The cutter housing carries the mower's engine and generator and encloses the blades. Datum: spindle axis on the housing's top face, x forward.

- Engine: 50 mm pilot, three M8 on a 203 mm circle, one straight ahead.
- Generator at x -226: 40 mm pilot, M8 at ±35, ±62; it slides ±8 mm to tension its belt.
- Generator cover: M6 at x -271 and -175, y ±124.
- Belt pan, fitted from below: M6 at x -240 and 44, y ±91.
- Blades: tips at radius 274, undersides 121 mm down; their wings rise to 106 mm down.
- Rubber skirts, 3 mm thick, inside front and rear: ten M6 each, 57 mm pitch, 46 mm down. Flaps hang 68 mm below their clamp, which ends 57 mm down, and must not reach the blades.

Stiffening ribs, engine plate and lift lugs (x -198 and 122, y ±240) go on top. Keep within y ±292, between the frame's side plates. Expect stones and wet grass. 200 a year; no press dies.

Without a die a drawn shell is out, so I fold a box from one 2.5 mm S235 blank, open below. It measures 576 by 685 mm.

The sides go down 125 mm, just past the blades, and stand 11 mm from the tips. Front and rear are only 58 mm deep: enough for the row of skirt screws, while grass enters under the rubber. The front lies 350 mm from the spindle. That puts its skirt 70 mm from the tips, further than a flap is long. The rear has 55 mm; at blade height a flap reaches only 47.

The laser cuts all holes in the flat. The generator gets slots, 16 mm between end centres, for its shaft boss and four screws. The pan's holes are 8.7 mm for pressed-in nuts, since nobody can hold a nut above once the engine is on. The corners are relieved 7.5 mm so that the four folds don't collide.

The model, in FreeCAD:

```python
"""Deck."""

import FreeCAD as App
import Part
from FreeCAD import Vector
from math import cos, radians, sin

SIDES = (-1, 1)
FORE = Vector(1, 0, 0)
CLEAR = {3: 3.4, 4: 4.5, 5: 5.5, 6: 6.6, 8: 9, 10: 11, 12: 13}
CLINCH = {5: (6.4, 8.7, 2), 6: (8.7, 11, 4)}  # self-clinching nut: hole, outside, height
DECK_REAR = -335
DECK_HALF = 288
DECK_T = 2.5
LIP_H = 58
DECK_FRONT, DECK_DEPTH = 350, 125  # the front skirt hangs further from the blades than its flaps are long
SKIRT_DROP = 46
SKIRT_BOLT_PITCH = 57
SKIRT_BOLTS = 10
SKIRT_BOLT_Y = [(k - (SKIRT_BOLTS - 1) / 2) * SKIRT_BOLT_PITCH for k in range(SKIRT_BOLTS)]
ENGINE_PCD = 203
ENGINE_BOLTS = [(ENGINE_PCD / 2 * cos(radians(a)), ENGINE_PCD / 2 * sin(radians(a))) for a in (0, 120, 240)]
PILOT_HOLE = 52  # round the engine's 50 mm pilot
GENERATOR_X = -226
GENERATOR_BOLTS = [(x, y) for x in (-35, 35) for y in (-62, 62)]
COVER_REAR = -296
COVER_FRONT = -150
COVER_HALF = 110
COVER_BOLTS = [(x, s * (COVER_HALF + 14)) for x in (COVER_REAR + 25, COVER_FRONT - 25) for s in SIDES]
PAN_REAR = -284
PAN_FRONT = 62
PAN_HALF = 76
PAN_SCREWS = [(x, s * (PAN_HALF + 15)) for x in (PAN_REAR + 44, PAN_FRONT - 18) for s in SIDES]


def folded(low, high, drop, t):
    """The section, in the XZ plane, of a sheet with its top at z = 0 and both ends bent down; t is also the inside radius."""
    r = 2 * t

    def line(x1, z1, x2, z2):
        return Part.LineSegment(Vector(x1, 0, z1), Vector(x2, 0, z2)).toShape()

    def bend(x, side, radius):
        c = radius * cos(radians(45))
        return Part.Arc(Vector(x + side * radius, 0, -r), Vector(x + side * c, 0, c - r), Vector(x, 0, radius - r)).toShape()

    edges = [
        line(high, -drop, high, -r),
        bend(high - r, 1, r),
        line(high - r, 0, low + r, 0),
        bend(low + r, -1, r),
        line(low, -r, low, -drop),
        line(low, -drop, low + t, -drop),
        line(low + t, -drop, low + t, -r),
        bend(low + r, -1, t),
        line(low + r, -t, high - r, -t),
        bend(high - r, 1, t),
        line(high - t, -r, high - t, -drop),
        line(high - t, -drop, high, -drop),
    ]
    return Part.Face(Part.Wire(edges))


def hole(x, y, d):
    """A round cutter through the top sheet."""
    return Part.makeCylinder(d / 2, DECK_T, Vector(x, y, -DECK_T))


def slot(x, y, separation, d):
    """A cutter through the top sheet for a slot along X."""
    a, b, r, z = x - separation / 2, x + separation / 2, d / 2, -DECK_T
    edges = [
        Part.LineSegment(Vector(a, y - r, z), Vector(b, y - r, z)).toShape(),
        Part.Arc(Vector(b, y - r, z), Vector(b + r, y, z), Vector(b, y + r, z)).toShape(),
        Part.LineSegment(Vector(b, y + r, z), Vector(a, y + r, z)).toShape(),
        Part.Arc(Vector(a, y + r, z), Vector(a - r, y, z), Vector(a, y - r, z)).toShape(),
    ]
    return Part.Face(Part.Wire(edges)).extrude(Vector(0, 0, DECK_T))


relief = 3 * DECK_T
sides = folded(-DECK_HALF, DECK_HALF, DECK_DEPTH, DECK_T)
sides.rotate(Vector(0, 0, 0), Vector(0, 0, 1), 90)
sides.translate(Vector(DECK_REAR + relief, 0, 0))
sides = sides.extrude(FORE * (DECK_FRONT - DECK_REAR - 2 * relief))

ends = folded(DECK_REAR, DECK_FRONT, LIP_H, DECK_T)
ends.translate(Vector(0, relief - DECK_HALF, 0))
ends = ends.extrude(Vector(0, 2 * (DECK_HALF - relief), 0))

part = sides.fuse(ends).removeSplitter()

cutters = [hole(0, 0, PILOT_HOLE)]
cutters += [hole(x, y, CLINCH[6][0]) for x, y in PAN_SCREWS]
cutters += [hole(x, y, CLEAR[8]) for x, y in ENGINE_BOLTS]
cutters += [hole(x, y, CLEAR[6]) for x, y in COVER_BOLTS]
cutters.append(slot(GENERATOR_X, 0, 16, 42))
cutters += [slot(GENERATOR_X + x, y, 16, CLEAR[8]) for x, y in GENERATOR_BOLTS]
cutters += [
    Part.makeCylinder(CLEAR[6] / 2, DECK_FRONT - DECK_REAR, Vector(DECK_REAR, y, -SKIRT_DROP), FORE)
    for y in SKIRT_BOLT_Y
]

result = part.cut(cutters).removeSplitter()
Part.show(result)
```
